- Ties three gearbox brackets together inside a robot's head and carries the gearbox that turns the tool.
- Datum: robot axis in the plate's top plane, z up, x along one arm; brackets and gussets repeat every 120°.
- Gearbox on top: pilot 40 x 8 mm, four M5 threads 9 deep on a 52 mm circle at 45°. It brings 6 Nm, and in an overload a 1.6 kN pull from a joint at z -55, straight down or slanted, by 30° at the edge of the working space and by more beyond it.
- Gusset foot on top: M5 thread 12.5 deep at (50, 0); 4 mm dowel at (50, 8), 6 mm proud.
- Bracket: inner face at y -50, its end at x 20; an M6 screw at x 27, z -7 reaches in 11.5 mm.
- Below: a fixed lug at z -14.5, and a 44 mm yoke turning at z -16.
- Yearly need: 150.

The space below sets the thickness: 14 mm clears the bracket's lug by 0.5 mm and the turning yoke by 2 mm. The gearbox screws lie partly over that yoke, so their 5 mm heads go into 5.5 mm counterbores. That leaves 8.5 mm under each head, and an M5 x 16 reaches 7.5 mm into the gearbox.

The plate is milled from 6061. Three arms of its outline reach under the gusset feet, each with a clearance hole and a dowel hole. In three round 4 H7 holes the three fixed m6 dowels would have at most 0.008 mm of play, less than the scatter of three gussets, and the plate wouldn't go on reliably. So only the hole at (50, 8) is 4 H7; the second, 120° on, is a slot 4.03 mm wide and 5 mm long that points at the first, and the third is opened to 4.5 mm. An overload straight down pulls 1,600 / 3 = 533 N on each foot screw. Slanted by 30°, it pulls 1,386 / 3 = 462 N on each, and its 800 N sideways, 55 mm below the feet, adds up to 800 x 55 / (1.5 x 50) = 587 N on one. That makes 1,049 N. Beyond the working space the slant grows, but with 1,600 x 55 / (1.5 x 50) = 1,173 N for a pull fully sideways, no slant brings one screw more than √(533² + 1,173²) = 1,289 N, which an M5 carries easily.

The M6 tie threads enter the edges at mid-thickness, with 4 mm of metal above and below. Each tied edge stands 0.03 mm back from its bracket, so the bracket slides past the dowelled plate and the tie screw closes the gap. A 5 mm radius relief clears each bracket's corner.

The model, in build123d:

```python
"""Centre plate. Ties the three brackets and carries the fourth gearbox; origin in its top face."""

import math
from build123d import *

ARMS = (0, 120, 240)
SHOULDER_R = 80
LEAD, FINE_LEAD = 0.5, 0.3  # lead-in chamfers
PITCH = {3: 0.5, 4: 0.7, 5: 0.8, 6: 1.0, 8: 1.25, 10: 1.5}
TAP_DRILL = {3: 2.5, 4: 3.3, 5: 4.2, 6: 5.0, 8: 6.8, 10: 8.5}
CLEAR = {3: 3.4, 4: 4.5, 5: 5.5, 6: 6.6, 8: 9.0}
COUNTERBORE = {4: 8, 5: 10, 6: 11, 8: 15}
DRILL_PAST = 3  # pitches of drilled hole under a thread
BRACKET_IN = 50
BRACKET_HALF = 60
TIE_X = 53
TIE_Z = 43
TIE_THREAD = 13
CENTRE_TOP, CENTRE_T, CENTRE_EDGE = 50, 14, 55
CENTRE_PLAY, CENTRE_SINK = 0.5, 5.5
CENTRE_NOTCH_R = 5  # a relief for each bracket's corner
TIE_PLAY = 0.03  # lets a bracket pass the dowelled centre plate; its tie screw closes it
GUSSET_FOOT_X = 50
FOOT_DOWEL_AT = (GUSSET_FOOT_X, 8)
FOOT_DOWEL_D = 4
FOOT_SLOT_L, FOOT_SLOT_PLAY = 5, 0.03  # the first dowel locates the plate, the second clocks it in a slot
FOOT_DOWEL_CLEAR = 4.5  # the third dowel only passes through
TURN_PILOT_D = 40
TURN_PCD = 52
DOWN = (Align.CENTER, Align.CENTER, Align.MAX)


def polar(radius, angle):
    return radius * math.cos(math.radians(angle)), radius * math.sin(math.radians(angle))


def turned_by(point, angle):
    c, s = polar(1, angle)
    return point[0] * c - point[1] * s, point[0] * s + point[1] * c


def circle_of(diameter, count, start=0):
    return [polar(diameter / 2, start + 360 * k / count) for k in range(count)]


def facing(origin, normal):
    """The mouth of a hole on a face that looks along normal."""
    return Plane(origin, z_dir=normal).location


def underside(z):
    return Pos(0, 0, z) * Rot(0, 180, 0)


def from_below(points, z):
    return [Pos(x, y) * underside(z) for x, y in points]


def drilled(diameter, depth):
    Cylinder(diameter / 2, depth, align=DOWN, mode=Mode.SUBTRACT)


def countersunk(diameter):
    Cone(0, diameter / 2, diameter / 2, align=DOWN, mode=Mode.SUBTRACT)


def seat(diameter, depth, lead=LEAD):
    """A bore that something fits, with its lead-in."""
    drilled(diameter, depth)
    if depth > diameter / 2:
        countersunk(diameter + 2 * lead)
    else:
        Cone(diameter / 2 - lead, diameter / 2 + lead, 2 * lead, align=DOWN, mode=Mode.SUBTRACT)


def tapped(size, depth):
    """A blind thread, with the tap drill's room under it."""
    drilled(size, depth)
    drilled(TAP_DRILL[size], depth + DRILL_PAST * PITCH[size])


def counterbored(size, sink, depth):
    drilled(COUNTERBORE[size], sink)
    drilled(CLEAR[size], depth)


CENTRE_TIES = [((*turned_by((SHOULDER_R - TIE_X, TIE_PLAY - BRACKET_IN), a), TIE_Z - CENTRE_TOP), (*turned_by((0, -1), a), 0)) for a in ARMS]
CENTRE_FEET = [polar(GUSSET_FOOT_X, a) for a in ARMS]
CENTRE_DOWELS = [turned_by(FOOT_DOWEL_AT, a) for a in ARMS]
FOOT_SLOT_MOUTH = Plane(CENTRE_DOWELS[1], x_dir=Vector(CENTRE_DOWELS[0]) - Vector(CENTRE_DOWELS[1]), z_dir=(0, 0, 1))


def dowel_slot(lead=0):
    """Points at the first dowel."""
    with BuildSketch(FOOT_SLOT_MOUTH) as sketch:
        SlotOverall(FOOT_SLOT_L + 2 * lead, FOOT_DOWEL_D + FOOT_SLOT_PLAY + 2 * lead)
    return sketch.sketch


def centre_outline():
    back = SHOULDER_R - BRACKET_HALF - CENTRE_PLAY
    c, s = polar(1, ARMS[1])
    side = [(back, (back * c - CENTRE_EDGE) / s), (back, TIE_PLAY - BRACKET_IN), (CENTRE_EDGE, TIE_PLAY - BRACKET_IN)]
    with BuildSketch() as sketch:
        Polygon(*[turned_by(p, a) for a in ARMS for p in side], align=None)
        with Locations(*[turned_by((back, TIE_PLAY - BRACKET_IN - CENTRE_NOTCH_R), a) for a in ARMS]):
            Circle(CENTRE_NOTCH_R, mode=Mode.SUBTRACT)
    return sketch.sketch


with BuildPart() as plate:
    extrude(centre_outline(), -CENTRE_T)
    seat(TURN_PILOT_D, CENTRE_T)
    with Locations(*from_below(circle_of(TURN_PCD, 4, 45), -CENTRE_T)):
        counterbored(5, CENTRE_SINK, CENTRE_T)
    with Locations(*CENTRE_FEET):
        drilled(CLEAR[5], CENTRE_T)
    with Locations(CENTRE_DOWELS[0]):
        seat(FOOT_DOWEL_D, CENTRE_T, FINE_LEAD)
    extrude(dowel_slot(), -CENTRE_T, mode=Mode.SUBTRACT)
    extrude(dowel_slot(FINE_LEAD), -FINE_LEAD, taper=45, mode=Mode.SUBTRACT)
    with Locations(CENTRE_DOWELS[2]):
        drilled(FOOT_DOWEL_CLEAR, CENTRE_T)
    with Locations(*[facing(*tie) for tie in CENTRE_TIES]):
        tapped(6, TIE_THREAD)

result = plate.part
```
